- What it does: catches a robot wrist's motor at up to 3,030 rpm when power fails. A pin rises beside the wheel and stops it.
- The gear behind the motor is 101:1. The wrist may give no more than 1.5° before it is caught.
- Hub: Ø29.9 mm. The wheel is gripped between two Ø35 mm washers with 65 N and slips on them, oiled, to spare the gear.
- Pin: a Ø10 mm head, centred 28.6 mm from the axis. By estimate it rises in about 6 ms, and is level with the wheel for the last 3 ms.
- Fixed parts begin 26 mm from the axis.
- The blow reaches about 800 N by estimate, and grows with the wheel's inertia.
- Yearly need: 9,000.

The number of arms is a bargain between sag and time. An allowance of 1.5° at the wrist is 151° at the wheel, so two arms are too few. From a standstill, three would give at most 120 / 101 = 1.2°. At full speed the wheel turns another 55° in the 3 ms before the pin is level with it: (55 + 120) / 101 = 1.7°, which would miss the allowance by 0.2°. So the wheel has four arms, 90° apart. At 3,030 rpm they pass every 4.95 ms. The widths of arm and pin head take about 1.2 ms of that, which leaves the pin 3.7 ms for the 3 ms it needs; five arms would leave only 2.7 ms. Four give at most (55 + 90) / 101 = 1.4° if an arm holds on the pin as soon as it is level. That spares only about 0.4 ms of the pin's rise, which must be timed on a sample. An arm that slips off the pin late in its rise leaves the catch to the next one: up to (109 + 90) / 101 = 2.0°, which misses the allowance even with four arms. So the sample must also be caught at full speed, again and again; if arms slip off, the pin must be fully up within 3.3 ms instead of 6. The fourth arm adds about a tenth to the wheel's inertia, and so about 5% to the blow, which comes to about 840 N.

The arms reach a radius of 25.5 mm, overlapping the pin's head by 1.9 mm and staying inside the fixed parts. They taper from about 4.3 to 2.5 mm, so they spring along their length and soften the blow. Fillets of 4 mm ease the roots, and the tips are rounded.

The ring is Ø37 mm outside, just wider than the washers, with a 30.1 mm bore that turns freely on the hub. At 1.2 mm thick the wheel weighs about 4.5 g.

A flat shape in this number is stamped. The steel is 42CrMo4, hardened and blackened; its stress in a full-speed stop is high and still to be tested.

The part in build123d (millimetres):

```python
"""Small brake wheel."""

import math
from types import SimpleNamespace
from build123d import *

WRIST_PITCH = 94.65
SMALL = SimpleNamespace(
    name="Small", d=75, wall=2.8, port=WRIST_PITCH - 47.5, face=-47.5, rim=26.5, top=56, tilt=0, shoulder=13,
    band=4.7, pale=2.5, lid_posts=(12, 12, 12), post_r=29.5, posts=(60, 180, 300), pads=(125, 235),
    m=3, bolts=8, bolt_circle=62, bolt=8, washer=0.5, pilot=54, flange=2.5, web=4.5, keyhole=6.8, slot=3.2, twist=13,  # seam
    align=-45, align_m=4, align_screw=12, dog=(2.5, 2),  # length and point
    gear=14, gear_d=70, race=-38.5, seat=-22, brim=2.5, race_d=53, teeth_d=35.6, ring_d=50, ring=-45.5,  # gear
    gear_screws=9, gear_start=20, gear_circle=64, gear_screw=22, ring_circle=44, ring_screw=16, o_ring=(54, 1.5), output_o_ring=(37, 0.8),
    bearing="6803", journal=17, bearing_d=26, bearing_w=5, inner_ring=19.9, bearing_z=-17.5, seal=(22, 28, 4),
    shaft_bore=14, cam_bore=18.5, cam_d=25.1, cam_w=6.5, keyed=True, collar=24, collar_w=2.5,
    tube_d=12.7, tube_bore=10.2, tube_seat=12, boss=0,
    stator_d=50, stator_bore=35, rotor_bore=26, stack=(-10, 4), winding=4, wheel_r=25.5, brake_r=28.6, brake=100,
    wheel_ring=37, wheel_arm=(5, 2.5, 4), pin=(4, 13.5, 10), pin_name="Brake pin",
    hub_collar=35, slip_d=35, slip_washer=(0.5, 3, 2.1, 65), preload_washer=(0.3, 4, 1.5, 65), preload_bore=21,
    board_r=33.3, motor_leads=262, heads=(217, 143), guide=300, per_amp=0.09, rated=11, peak=28)
SMALL.plugs = {"J1": (16, 180), "J2": (15, 62), "J3": (18, 15), "J4": (19, 344), "J5": (21.6, 262), "J6": (16, 104), "J7": (21.5, 217), "J8": (21.5, 143)}
WHEEL_SEAT = 30
WHEEL_PLAY = 0.1
WHEEL_T = 1.21
WHEEL_TEETH = 4
WHEEL_TIP_R = 1
SMALL.leads = {"J1": 31, "J2": 30, "J3": 26, "J4": 26, "J5": 48, "J6": 22, "J7": 50, "J8": 40, "glue": 19.5}
s = SMALL

(root, tip, blend), r = s.wheel_arm, s.wheel_ring / 2
with BuildPart() as piece:
    with BuildSketch() as star:
        Circle(r)
        with PolarLocations(0, WHEEL_TEETH):
            Polygon((r - 3, -root / 2), (s.wheel_r, -tip / 2), (s.wheel_r, tip / 2), (r - 3, root / 2), align=None)
        fillet([v for v in star.vertices() if math.hypot(v.X, v.Y) < r + 0.1], blend)
        fillet([v for v in star.vertices() if math.hypot(v.X, v.Y) > s.wheel_r], WHEEL_TIP_R)
        Circle((WHEEL_SEAT + WHEEL_PLAY) / 2, mode=Mode.SUBTRACT)
    extrude(amount=WHEEL_T)

result = piece.part
```
